- Elastic piece between a motor shaft and its encoder, which has its own bearings.
- Two equal hubs face each other, 18 mm across, their faces 5.5 mm apart. Datum for angles: the spider's own x axis.
- Each hub has three jaws, 5 long, from radius 4 to 9: one wide, two narrow. Interleaved, they leave six slots of 2 mm, at 0°, 45°, 135°, 180°, 225° and 315°.
- It turns at 3,000 rpm rated and 9,000 rpm at most, and carries only the encoder's drag and inertia. Backlash would falsify the angle.
- It stays on the encoder's hub, and is pushed blind between the shaft hub's jaws when the encoder is fitted.
- Warm, dry, closed space. 2,000 a year.

No backlash, some give for misalignment, and blind fitting: those three set the shape. TPU is elastic and tough enough, and moulding makes the star in one shot.

- Six arms, 2.2 mm wide, go into 2 mm slots. The 0.2 mm of squeeze takes out the play.
- The arms follow the uneven slots, so the spider keeps the coupling's single mating position.
- It is 5 mm long in a 5.5 mm gap and reaches to radius 8.7, inside the hubs. It therefore does not push the shafts apart.
- Over the first 4 mm the arms narrow only to 2.1 mm, which is the mould's draft. Over the last millimetre they taper to 1.2 mm, and that end finds its way between the shaft hub's jaws.
- The wide end sits on the encoder's side, where the tighter grip keeps it in place.

CAD program (build123d, mm):

```python
"""Coupling spider."""

import math
from collections import namedtuple
from build123d import *

Corner = namedtuple("Corner", "kind size")


def rnd(radius):
    return Corner("round", radius)


def polar(radius, degrees):
    return radius * math.cos(math.radians(degrees)), radius * math.sin(math.radians(degrees))


def turned(points, degrees):
    c, s = polar(1, degrees)
    return [(x * c - y * s, x * s + y * c, *corner) for x, y, *corner in points]


HUB_R = 9
JAW_L = 5
SPIDER_ARM = 2.2
JAWS = [(45, 135), (180, 225), (315, 360)]


def outline(points):
    """A closed outline; a point's third item rounds or chamfers its corner."""
    area = sum(a[0] * b[1] - b[0] * a[1] for a, b in zip(points, [*points[1:], points[0]]))
    with BuildSketch() as sketch:
        Polygon(*[p[:2] for p in points][::1 if area > 0 else -1], align=None)
        for x, y, corner in (p for p in points if len(p) == 3):
            vertex = min(sketch.vertices(), key=lambda v: math.hypot(v.X - x, v.Y - y))
            (fillet if corner.kind == "round" else chamfer)(vertex, corner.size)
    return sketch.sketch


def jaw_corner(start, end, gap):
    """Where the flanks of two neighbouring arms meet."""
    return polar(gap / 2 / math.sin(math.radians(end - start) / 2), (start + end) / 2)


def spider_star(arm_w, reach):
    """An arm on each side of each jaw."""
    angles, points = [a for jaw in JAWS for a in jaw], []
    for angle, following in zip(angles, [*angles[1:], angles[0] + 360]):
        points += [*turned([(reach, -arm_w / 2, rnd(0.4)), (reach, arm_w / 2, rnd(0.4))], angle), jaw_corner(angle, following, arm_w)]
    return outline(points)


with BuildPart() as spider:
    # drafted, then tapered to lead it between the shaft hub's jaws
    loft([Pos(Z=z) * spider_star(SPIDER_ARM - 2 * inset, HUB_R - 0.3 - inset) for z, inset in ((0, 0), (JAW_L - 1, 0.05), (JAW_L, 0.5))], ruled=True)

result = spider.part
```
